A toy's shin turns by hand in the forked end of its thigh, on this pin. The pin's head shows on one side of the knee; on the other side a matching ABS cap closes the joint for good.

Measured along the pin from the middle of the fork: your head seats at 5.8 mm, in a recess 8.7 mm across and 1 mm deep. The near cheek and the shin have 4.2 mm bores. The cap's underside is at 5.85 mm on the far side, and its centring stem is 2 mm across and 5 mm long, and narrows toward its tip with 0.5° of draft. Under the cap a coil spring, 4.3 mm inside, surrounds the pin and pulls on it with up to 43 N.

Small children will try to take the knee apart, so nothing there may come undone. Black, with no sharp edges. Yearly need: 800,000.

With a spring pulling at 43 N all its life, the joint between pin and cap decides the design. A snap or a press fit could creep open, so the cap is welded on ultrasonically, and the pin is ABS like the cap.

The shank is 11.65 mm long, 4.1 mm thick under the head and 3.9 at the end, from 0.5° of draft. That turns in the 4.2 mm bores and clears the spring. A bore 2.1 mm wide at its mouth takes the cap's stem and runs on almost to the head, so the wall stays near 1 mm and does not sink. The ring left at the end, 3.5 mm outside and 2.1 mm inside, is about 6.1 mm²: 43 N gives 7.0 MPa if the weld covers it fully.

Flat on flat, the melt would start anywhere and could leave part of the ring unwelded. So the pin is moulded with a pointed ridge all round its end, 0.6 mm wide at its foot, 0.4 mm high and 2.8 mm in mean diameter, which is the middle of the ring. That is 0.12 mm² times 8.8 mm, or 1.06 mm³, which melts and can cover the ring 0.17 mm deep. The program draws the pin as moulded, with the ridge still on its end.

In a 2 mm bore the stem would have no play and could wedge before the cap is down. The 0.1 mm that the bore has over the stem prevents this, and costs 5% of the ring.

The head is 8.6 mm across and 1.3 mm thick. It stands 0.3 mm out of its recess, with a 0.6 mm rounded rim.

CAD program (build123d, mm):

```python
"""Knee pin as moulded. The ridge on its end melts flat as the cap is welded on. z = 0 is the underside of its head, 5.8 from the middle of the fork; the shank points to -z."""

import math
from build123d import *

DRAFT = 0.6  # on the head; the shank and its bore have 0.5
KNEE_W = 13.6
KNEE_PIN_D = 4
KNEE_HEAD = (8.6, 1.3)
KNEE_STEM = (2, 5)  # of the cap
DIRECTOR_R, DIRECTOR_W, DIRECTOR_HIGH = 1.4, 0.6, 0.4  # ridge in the middle of the ring that is welded


def lean(length, draft=DRAFT):
    return abs(length) * math.tan(math.radians(draft))


def cone(start, end, d, draft=DRAFT):
    """A boss or hole of diameter d at start that narrows toward end; a negative draft widens it."""
    way = Vector(end) - Vector(start)
    at = Plane(start, z_dir=way)
    return Solid.make_cone(d / 2, d / 2 - lean(way.length, draft), way.length, at) if draft else Solid.make_cylinder(d / 2, way.length, at)


KNEE_SEAT_Y, KNEE_CAP_Y = KNEE_W / 2 - 1, KNEE_W / 2 - 0.95  # undersides of the pin's head and of its cap


def knee_disc():
    disc = cone((0, 0, 0), (0, 0, KNEE_HEAD[1]), KNEE_HEAD[0])
    return disc.fillet(0.6, disc.edges().group_by(Axis.Z)[-1])


length = KNEE_SEAT_Y + KNEE_CAP_Y
with BuildPart() as pin:
    add(knee_disc())
    add(cone((0, 0, 0), (0, 0, -length), KNEE_PIN_D + 0.1, 0.5))
    chamfer(pin.edges().group_by(Axis.Z)[0], 0.2)
    add(cone((0, 0, -length), (0, 0, -0.6), KNEE_STEM[0] + 0.1, 0.5), mode=Mode.SUBTRACT)  # leaves the stem play
    with BuildSketch(Plane.XZ):
        Polygon((DIRECTOR_R + DIRECTOR_W / 2, -length), (DIRECTOR_R - DIRECTOR_W / 2, -length), (DIRECTOR_R, -length - DIRECTOR_HIGH), align=None)
    revolve(axis=Axis.Z)

result = pin.part
```
